- Holds a motor cable beside the thigh tube of a walking exoskeleton.
- Tube: 30 mm outside; the guide is pushed on over its lower end and bonded.
- Datum: tube axis; x outward from the leg, y backward.
- Cable: 7 mm, runs parallel to the tube at x = 23, y = 3. It must slide freely, as thigh length changes by 120 mm.
- The cable arrives with plugs on both ends, so it cannot be threaded through.
- Below: a collar whose top lies 204 mm below the hip; the guide rests on it.
- Above: a 30 mm tall cuff clamp slides on a key that ends 184 mm below the hip. When loosened it comes down on the guide, and at least 15 mm of it must stay on the key.
- Load: the loose cuff's weight and tugs on the cable. Sweat, light rain.
- 200 a year.

Because the plugs are already on, the eye must open at the side. I give it a 5.5 mm mouth toward the front. The 7 mm cable squeezes through and then lies in a 9 mm eye, with 1 mm of room all round to slide.

The mouth asks for a tough, slightly elastic material. PA12 suits that, and powder printing makes ring and eye in one piece without a mould, which 200 a year would hardly repay.

The ring's bore is 30.3 mm, so 0.15 mm all round is left for adhesive. Its wall is 2.35 mm, and the eye's is 3 mm because it bends when the cable goes in.

A height of 10 mm puts the top 194 mm below the hip. A loosened cuff stops there with 20 mm of its clamp still on the key. The section is the same over the whole height, so it prints upright without overhangs.

The model, in FreeCAD:

```python
"""Cable guide."""

import FreeCAD as App
import Part
from FreeCAD import Vector

OUTER_D = 30
LEG_CABLE_D, GUIDE_H, GUIDE_EYE, GUIDE_MOUTH = 7, 10, (23, 3), 5.5

base = Vector(0, 0, -GUIDE_H / 2)
eye = Vector(GUIDE_EYE[0], GUIDE_EYE[1], -GUIDE_H / 2)

guide = Part.makeCylinder(OUTER_D / 2 + 2.5, GUIDE_H, base)
guide = guide.fuse(Part.makeCylinder(LEG_CABLE_D / 2 + 4, GUIDE_H, eye))
guide = guide.removeSplitter()
guide = guide.cut(Part.makeCylinder(LEG_CABLE_D / 2 + 1, GUIDE_H, eye))
mouth = Part.makeBox(
    GUIDE_MOUTH, 2 * LEG_CABLE_D, GUIDE_H,
    eye - Vector(GUIDE_MOUTH / 2, 2 * LEG_CABLE_D, 0),
)
guide = guide.cut(mouth)  # the finished cable snaps in here
guide = guide.cut(Part.makeCylinder(OUTER_D / 2 + 0.15, GUIDE_H, base))

result = guide.removeSplitter()
Part.show(result)
```
